- Main housing of a network plug; carries all its pieces. 200,000 a year, indoors.
- (x, y) from centre and cage stop, z from underside, mm.
- Cage: body 13.55x8.55, nose y 47.5; behind the stop 13.8 wide, z -1.4, back to y -9.5. Connector enters below: 11.9 wide, from y 37.1.
- Cover: seam z 6.2; hook 4 wide, y 43.25-44.5, top z 7.55; M1.6 screws at (±5.2, -3.9), heads 2.8x0.8.
- Card: 10.8 wide, underside z 2.25, notches 1.9x2.2 at (±5.45, 33.5).
- Latch: 11.2x3.4 at y 4.6, rests z 1.6; tooth 2.6 wide at y 2.55, 1.2 at y 5.1; 90 N.
- Slider: 0.5 strip on z 0.9, tail 5.6, ears 10.8x1 from y 0.94, 3 travel back; spring 2.3x7.9 from y -8.7, axis z 1.15.
- Cradle: 7.2 wide, y -9.5 to -2.2, z 1.55-6.2; keys 8.9x1.4 at y -7.75.
- Clip: 0.16 strip, y 0.25-10.4, holes 1.4 at (±4.5, 8).

So many seats in one piece call for a casting: zinc, hot-chamber die cast, then copper and nickel plated. Everything opens upward or downward, so a two-part die forms it. The open underside even lets the die form the 1.0 mm bridge that catches the cover's hook.

At the tooth, the floor is 0.9 mm thick. The tooth's opening follows its outline with a 0.1 mm gap, so 90 N bears on 1.2 x 0.9 mm: 83 MPa, which zinc carries.

Four ribs guide the latch with 0.15 mm of play, and pads between them set its rest height. The rear pair also stops the slider's ears going forward; the rear wall stops them after 3 mm.

The clip lies in a seat 0.25 mm deep underneath and 0.2 at the sides, below the body's surface. Two 1.2 mm pegs catch its holes. Notches 0.85 mm deep sink the screw heads. The nose walls taper over 6.5 mm to lead into the cage.

CAD program (CadQuery, mm):

```python
"""Bottom shell."""

import cadquery as cq
from math import radians, tan

body_w, body_h, nose_y = 13.55, 8.55, 47.5
mouth_y, mouth_w = 37.1, 11.9  # the opening under the nose takes the host's connector
tooth_y = 2.55
tooth_l = 2.55
tooth_w = 2.6
tooth_tip_w = 1.2
tooth_corners = [(-tooth_w / 2, tooth_y), (tooth_w / 2, tooth_y), (tooth_tip_w / 2, tooth_y + tooth_l), (-tooth_tip_w / 2, tooth_y + tooth_l)]
block_l, block_w = 9.5, 13.8
block_bottom = -1.4
split_z = 6.2  # the seam between the shells, and the cable's axis
bridge_y = 43.5
nose_taper_l = 6.5
nose_taper_h = 1.6
edge_r = 0.3
draft_out, draft_block, draft_in = 0.5, 1.0, 1.5
snug, play, slack, sheet_slack = 0.05, 0.1, 0.15, 0.25  # a side: round the cradle, in seats, where pieces slide, and beside the flaps
room_w, room_y, floor_z, ceiling_z, wall = 11.7, -2.2, 0.9, 7.55, 1.0
rib_x, rib_w = 5.45, 1.7  # ledges and guides along the side walls
cradle_w = 7.2
screw_x, screw_y, notch_l = 5.2, -3.9, 3.2
head_h = 0.8
screw_hole_d = 1.9
screw_z = block_bottom + head_h + snug
card_z = 2.25
card_t = 1.0
key_y = 33.5
key_l = 2.0
key_r = 0.6
ledges, track_gap = [(15.5, 18.5), (30.5, 36.5)], 0.35
card_top = card_z + card_t
anchor_w = 9.0
anchor_t = 1.5
anchor_y = -block_l + wall
collar_r = 0.64
seat_depth = 0.25
side_seat_depth = 0.2
collar_l = 10.4
finger_slit = 0.25
peg_x, peg_y, peg_d = 4.5, 8.0, 1.2  # a hole in each flap snaps over a peg, as hard strip takes no deep dimple
top_fingers = 8
top_pitch = 1.5
under_fingers = 2
seat_w = body_w - 2 * side_seat_depth
flap_x = (top_fingers / 2 - under_fingers) * top_pitch + finger_slit / 2  # where each flap ends, under the plug
stroke = 3.0
idle_gap = 0.2
slider_t = 0.5
ear_l = 1.0
tail_w = 5.6
latch_y = 4.6
latch_l = 3.4
return_d = 2.3
return_l = 7.9
return_y = -8.7
slider_z = floor_z + slider_t / 2
slider_top = floor_z + slider_t
roof_z, foot_z = slider_top + slack, slider_top + idle_gap
ear_y = room_y + (split_z - floor_z) * tan(radians(draft_in)) + stroke
bed_d = return_d + 2 * play


def block(width, y0, y1, z0, z1, draft=0.0, r=0.0, x=0.0):
    """A rectangle at height z0, extruded to z1 and narrowed by the draft; with x, one on each side."""
    up = 1 if z1 > z0 else -1
    y = (y0 + y1) / 2
    prism = (
        cq.Workplane(cq.Plane(origin=(0, 0, z0), xDir=(up, 0, 0), normal=(0, 0, up)))
        .pushPoints([(-x, y), (x, y)] if x else [(0, y)])
        .rect(width, y1 - y0)
        .extrude(abs(z1 - z0), taper=draft)
    )
    return prism.edges("not #Z").fillet(r) if r else prism


def cones(x, y, d, z0, z1, draft):
    """A round of diameter d at height z0 on each side, narrowed by the draft up or down to z1."""
    h = abs(z1 - z0)
    axis = cq.Vector(0, 0, 1 if z1 > z0 else -1)
    return cq.Workplane().newObject([
        cq.Solid.makeCone(d / 2, d / 2 - h * tan(radians(draft)), h, cq.Vector(side * x, y, z0), axis)
        for side in (-1, 1)
    ])


# Collar seat, body, rear block and room, from the seam outward
shell = (
    block(seat_w, -1, collar_l + 1, split_z, seat_depth, draft_out)
    .faces("<Z").edges("|Y").fillet(collar_r)
    .union(
        block(body_w, collar_l + play, nose_y, split_z, 0, draft_out)
        .faces("<Z").edges("|Y").fillet(edge_r)
    )
    .union(
        block(block_w, -block_l, 0, split_z, block_bottom, draft_block)
        .faces("<Z").edges("|Y").fillet(edge_r)
    )
    .cut(
        block(room_w, room_y, mouth_y + wall, split_z, floor_z, draft_in)
        .faces("<Z").edges("|Y").fillet(edge_r)
    )
)

# Sill, ledges and keys for the card
shell = shell.union(block(mouth_w, mouth_y - wall, mouth_y + wall, floor_z, card_z - track_gap, draft_in))
for y0, y1 in ledges:
    shell = shell.union(block(rib_w, y0, y1, floor_z, card_z, draft_in, x=rib_x))
shell = shell.union(block(rib_w, key_y - key_l / 2, key_y + key_l / 2, card_z, card_top - play, draft_in, key_r, rib_x))

# Nose: a bridge on top, open underneath, with tapered walls that lead into the cage
bridge = (
    block(body_w, bridge_y, nose_y, split_z, body_h, draft_out)
    .faces(">Z").edges("not <Y").fillet(edge_r)
)
mouth = block(mouth_w + 2 * ceiling_z * tan(radians(draft_out)), mouth_y, nose_y + 1, 0, ceiling_z, draft_out)
nose_taper = (
    cq.Workplane("YZ")
    .polyline([(nose_y - nose_taper_l, 0), (nose_y, 0), (nose_y, nose_taper_h)])
    .close()
    .extrude(body_w, both=True)
)
shell = shell.union(bridge).cut(mouth).cut(nose_taper)

# Pegs for the collar's flaps; between them a land for the cage's tongue, and in it the tooth's opening
tooth_opening = cq.Workplane("XY").polyline(tooth_corners).close().offset2D(play).extrude(floor_z)
shell = (
    shell.union(cones(peg_x, peg_y, peg_d, seat_depth, 0, draft_in))
    .union(block(2 * (flap_x - sheet_slack), -1, collar_l + 1, seat_depth, 0, draft_in))
    .cut(tooth_opening)
)

# Latch guides with a pad for its feet between them; the rear pair also stops the slider's ears
guide_y = latch_y + latch_l / 2 + slack
shell = (
    shell.union(block(rib_w, guide_y, guide_y + wall, floor_z, split_z, draft_out, x=rib_x))
    .union(block(rib_w, ear_y + ear_l, latch_y - latch_l / 2 - slack, floor_z, split_z, draft_out, x=rib_x))
    .union(block(rib_w, ear_y + ear_l, guide_y + wall, floor_z, foot_z, draft_out, x=rib_x))
)

# Trench and keyways for the cradle; under it the channel for the slider's tail and the bed of its spring
spring_bed = cq.Workplane("XZ", origin=(0, return_y, slider_z)).circle(bed_d / 2).extrude(-(return_l + play))
shell = (
    shell.cut(block(cradle_w + 2 * snug, -block_l - 1, room_y + 1, split_z, roof_z, draft_in))
    .cut(block(anchor_w, anchor_y, anchor_y + anchor_t, split_z, roof_z, draft_in))
    .cut(block(tail_w + 2 * slack, -block_l - 1, room_y + 1, roof_z, floor_z, draft_in))
    .cut(spring_bed)
)

# Notches for the screws' heads, and their holes
shell = (
    shell.cut(block(2 * notch_l, screw_y - notch_l / 2, screw_y + notch_l / 2, block_bottom, screw_z, draft_in, edge_r, screw_x + notch_l / 2))
    .cut(cones(screw_x, screw_y, screw_hole_d, split_z, screw_z, draft_out))
)

result = shell
```
